An oven's fumes leave by a horizontal pipe and must be led up to the hob. Design the duct between them. The datum is the pipe's axis at its open rear end.

The pipe is 38.1 mm in outside diameter. A flat enamelled shield, 156 mm wide, stands 41 mm behind the datum, from 45 mm below to 215 mm above the axis, and may serve as one wall. Behind it is the rear panel, through which screws can come at 70 mm either side, 85 mm up.

The fumes leave through slots in the hob, over a width of 102 mm and from 0 to 30 mm behind the datum. The hob's underside there is 223 mm up. From 215 mm up its rear edge curves in over the last 7 mm before the shield.

The fumes are hot and damp, and must not sink into the body, where there is wiring. 40,000 a year.

Since the shield can be the fourth wall, the duct is an open hat section: 120 mm wide, 47 mm deep, with 18 mm flanges that lie on the shield. It can be stamped and folded from one sheet. I use 0.76 mm DC01 and enamel it, because damp fumes would soon rust bare steel.

The front wall stands 6 mm ahead of the pipe's end, so the pipe reaches 5 mm inside. Its hole is 39 mm, which lets the duct slip on from behind.

A folded foot shuts most of the bottom, so the fumes go up. The top ends 222 mm above the axis, just under the slots. There the flanges and the rear 7 mm of the side walls are cut away over the last 7 mm, to clear the hob's curved edge.

The section is about 118 × 46 mm, five times the pipe's bore, so it hardly resists the flow. Each flange has one collared pilot hole for a 4.2 mm screw.

The part in OpenSCAD (millimetres):

```openscad
/*
Flue duct.

The origin is on the pipe's axis at the front wall's outer face, 6 mm ahead of the pipe's open end; y runs to the rear and z up.
REAR_Y, DUCT_Y, FLUE_Z and DUCT_Z are places in the whole cooker.
*/

$fn = 96;
eps = 0.01;

BOTH = [-1, 1];
THIN = 0.61;
ENAMELLED = 0.76;
PILOT = 3.3;
PILOT_COLLAR = 0.9;
REAR_Y = 514;
FLUE_Z = 605;
FLUE_D = 38.1;
DUCT_Y = 466;
DUCT_W = 120;
DUCT_FLANGE = 18;
DUCT_Z = [560, 820];
DUCT_RISE = 7;  // takes the duct up under the hob's vent slots

DUCT_SCREWS = [for (s = BOTH) [s * (DUCT_W / 2 + 10), (DUCT_Z[0] + DUCT_Z[1]) / 2 - FLUE_Z]];

half = DUCT_W / 2;
depth = REAR_Y - THIN - DUCT_Y - ENAMELLED;
low = DUCT_Z[0] - FLUE_Z;
high = DUCT_Z[1] - FLUE_Z;
t = ENAMELLED;

// Quarter bend about c, from angle a to angle b
function bend(c, r, a, b) =
    let (n = $fn / 4)
    [for (i = [0 : n]) let (w = a + (b - a) * i / n) c + r * [cos(w), sin(w)]];

// Folded sheet: bends have radius t inside and 2 * t outside
module duct() {
    front = [half - 2 * t, 2 * t];
    rear = [half + t, depth - t];
    side = concat(
        bend(front, 2 * t, -90, 0),
        bend(rear, t, 180, 90),
        [[half + DUCT_FLANGE, depth], [half + DUCT_FLANGE, depth + t]],
        bend(rear, 2 * t, 90, 180),
        bend(front, t, 0, -90)
    );
    other_side = [for (i = [len(side) - 1 : -1 : 0]) [-side[i][0], side[i][1]]];

    translate([0, 0, low + 3])
        linear_extrude(high - low - 3 + DUCT_RISE)
            polygon(concat(side, other_side));
}

module floor() {
    corner = [2 * t, low + 2 * t];

    rotate([90, 0, 90])
        linear_extrude(2 * (half - 3), center = true)
            polygon(concat(
                [[0, low + 10]],
                bend(corner, 2 * t, 180, 270),
                [[depth, low], [depth, low + t]],
                bend(corner, t, 270, 180),
                [[t, low + 10]]
            ));
}

// Places its children on the flange's front face, with z to the rear
module at_screws() {
    for (p = DUCT_SCREWS)
        translate([p[0], depth, p[1]])
            rotate([-90, 0, 0])
                children();
}

difference() {
    union() {
        duct();
        floor();
        at_screws()
            translate([0, 0, -PILOT_COLLAR])
                cylinder(d = PILOT + t, h = PILOT_COLLAR + t / 2);
    }

    // clears the hob's rounded edge
    translate([-DUCT_W, depth - DUCT_RISE, high])
        cube([2 * DUCT_W, 2 * DUCT_RISE, DUCT_RISE + eps]);

    rotate([90, 0, 0])
        cylinder(d = FLUE_D + 0.9, h = 7, center = true);

    // Pilot holes in thin sheet, drawn into collars away from the screws' heads
    at_screws()
        translate([0, 0, -PILOT_COLLAR - eps])
            cylinder(d = PILOT, h = PILOT_COLLAR + t + 2 * eps);
}
```
